Two piston rods drive a slide's table through this plate, and still pull with 119 N as its bumper lands with about 400 N. Heights are from the slide's mounting face: the table's end, 38 mm wide and 29.7 mm high, offers M3 threads at 15 mm off centre and 25.3 mm up, and 2 mm pins at 10 mm and 27.1 mm; the rods end 10 mm off centre and 9 mm up in spools, with a 7.4 mm neck 4.15 mm long starting at the table's end plane and an 11.2 mm flange reaching 7.7 mm ahead of it, which must float. The bumper's 4 mm stem, with a 4.8 mm barb 3.15 mm along, enters from behind at 12 mm up, 3.5 mm screw heads 5 mm off centre and 19.6 mm up come within 0.5 mm, and tools need M5 threads at 14 mm either side and 18.5 mm up, and at centre, 24.5 mm up; 6,000 a year.

Slots open at the bottom let the spools slip in sideways. Each is 8 mm wide round the neck, for 0.3 mm of float, and 12 mm wide in front for the flange. The 4 mm fork between leaves 0.15 mm of end play. A thickness of 8 mm keeps the spools inside the front face.

The bumper pushes well below the screws, so the plate tries to open about its top edge: (400 x 17.4 − 119 x 20.4) / 4.1 = 1,100 N over two M3 screws. Two pins in blind holes place it.

A 4 mm throat, 3 mm long, opens to 5 mm for the barb. Shallow 0.8 mm pockets clear the screw heads when the bumper gives way.

Nothing here needs steel, so it is milled from 6061 aluminium bar in two set-ups, from front and back, and hard anodised against wear in the forks.

The model, in FreeCAD:

```python
"""End plate. The face that meets the table lies at y = 0."""

import FreeCAD as App
import Part
from FreeCAD import Vector
from math import radians, tan

PITCH = {2: 0.4, 3: 0.5, 4: 0.7, 5: 0.8}
DRILL_POINT = 140
EDGE = 0.3
BORE_X, BORE_Z = 10, 9
PIN_D = 2
PIN_HOLE_DEPTH = 3.3
HEIGHT = 30
LAND_H = 0.3
DECK_Z = HEIGHT - LAND_H
SHOULDER_W = 1.2
SHOULDER_ANGLE = 30
SHOULDER_H = SHOULDER_W / tan(radians(SHOULDER_ANGLE))
PLATE_SCREW_X = 15
PLATE_SCREW_Z = 25.3
PLATE_W, PLATE_T, PLATE_Z, PLATE_FOOT = 37.5, 8, 3.5, 0.6
PLATE_SCREW_HOLE, PLATE_SCREW_BORE, PLATE_SCREW_SINK = 3.4, 6, 3.3
PLATE_PIN_X, PLATE_PIN_Z = 10, 27.1  # two pins in blind holes place the plate on the table
TOOL_HOLES = ((-14, 18.5), (0, 24.5), (14, 18.5))
TOOL_TAP = (5, PLATE_T + 2, PLATE_T + 2)  # thread size, its depth, and the full-size depth of the tap drill
FORK_W, FORK_T, FORK_SEAT_W = 8, 4, 12
BUMPER_Z, BUMPER_HOLE = 12, 5
THROAT_D, THROAT_L = 4, 3  # the end bumper snaps through it
HEAD_RELIEF = 0.8  # room for the cover screws' heads when the end bumper gives its 0.7
COVER_SCREW_X = 5
COVER_SCREW_Z = 19.6
FRONT = Vector(0, 1, 0)
REAR = Vector(0, -1, 0)
SIDES = (-1, 1)


def polygon_face(points):
    """A face in the XZ plane, from (x, z) corners."""
    corners = [Vector(x, 0, z) for x, z in points]
    return Part.Face(Part.makePolygon([*corners, corners[0]]))


def half_section(points):
    """Half the section of a round piece, from (diameter, z) corners."""
    return polygon_face([(d / 2, z) for d, z in points])


def point_length(d, angle=DRILL_POINT):
    return d / 2 * tan(radians(90 - angle / 2))


def stepped_hole(*steps, mouth=EDGE, point=DRILL_POINT):
    """A hole below z = 0 of (diameter, depth) steps, with a chamfered mouth and a drill's point."""
    first = steps[0][0]
    corners, top = [(0, 0), *([(first + 2 * mouth, 0)] if mouth else [])], mouth
    for d, depth in steps:
        if depth > top:
            corners += [(d, -top), (d, -depth)]
            top = depth
    section = half_section([*corners, (0, -top - point_length(corners[-1][0], point))])
    return section.revolve(Vector(0, 0, 0), Vector(0, 0, 1), 360)


def tapped_hole(tap, point=DRILL_POINT):
    d, depth, drilled = tap
    return stepped_hole((d, depth), (d - PITCH[d], drilled), mouth=d / 20, point=point)


def hole_mouth(d):
    """The chamfer where a through hole comes out."""
    return stepped_hole((d, 2 * EDGE), point=180)


def cut_holes(piece, hole, facing, places):
    """Sinks the hole into the piece, at places on a face that looks toward facing."""
    turn = App.Rotation(Vector(0, 0, 1), facing)
    for place in places:
        piece = piece.cut(hole.transformed(App.Placement(Vector(*place), turn).toMatrix()))
    return piece


def plate_outline():
    """The right half of the end plate's outside, from the bottom up."""
    side = PLATE_W / 2
    return [(side - PLATE_FOOT, PLATE_Z), (side, PLATE_Z + PLATE_FOOT), (side, DECK_Z - SHOULDER_H), (side - SHOULDER_W, DECK_Z)]


def mirrored(half):
    return [*half, *[(-x, z) for x, z in half[::-1]]]


def fork(x, width, depth):
    """A round-topped slot, sunk to depth from the front."""
    r = width / 2
    low_left, left = Vector(x - r, PLATE_T, 0), Vector(x - r, PLATE_T, BORE_Z)
    low_right, right = Vector(x + r, PLATE_T, 0), Vector(x + r, PLATE_T, BORE_Z)
    outline = Part.Wire([
        Part.LineSegment(low_left, left).toShape(),
        Part.Arc(left, Vector(x, PLATE_T, BORE_Z + r), right).toShape(),
        Part.LineSegment(right, low_right).toShape(),
        Part.LineSegment(low_right, low_left).toShape(),
    ])
    return Part.Face(outline).extrude(Vector(0, -depth, 0))


plate = polygon_face(mirrored(plate_outline())).extrude(Vector(0, PLATE_T, 0))
# Forks for the floating bushings, open downward
for width, depth in ((FORK_SEAT_W, PLATE_T - FORK_T), (FORK_W, PLATE_T)):
    for side in SIDES:
        plate = plate.cut(fork(side * BORE_X, width, depth))
plate = plate.removeSplitter()
edges = [e for e in plate.Edges if min(abs(e.CenterOfMass.y), abs(e.CenterOfMass.y - PLATE_T)) < 1e-4]
plate = plate.makeChamfer(EDGE, edges)
plate = cut_holes(plate, stepped_hole((PLATE_SCREW_BORE, PLATE_SCREW_SINK), (PLATE_SCREW_HOLE, PLATE_T), mouth=0), FRONT, [(side * PLATE_SCREW_X, PLATE_T, PLATE_SCREW_Z) for side in SIDES])
plate = cut_holes(plate, tapped_hole(TOOL_TAP), FRONT, [(x, PLATE_T, z) for x, z in TOOL_HOLES])
plate = cut_holes(plate, stepped_hole((BUMPER_HOLE, PLATE_T - THROAT_L), (THROAT_D, PLATE_T)), FRONT, [(0, PLATE_T, BUMPER_Z)])
plate = cut_holes(plate, hole_mouth(THROAT_D), REAR, [(0, 0, BUMPER_Z)])
plate = cut_holes(plate, stepped_hole((PIN_D, PIN_HOLE_DEPTH)), REAR, [(side * PLATE_PIN_X, 0, PLATE_PIN_Z) for side in SIDES])
plate = cut_holes(plate, stepped_hole((PLATE_SCREW_BORE, HEAD_RELIEF), mouth=0, point=180), REAR, [(side * COVER_SCREW_X, 0, COVER_SCREW_Z) for side in SIDES])

result = plate.removeSplitter()
Part.show(result)
```
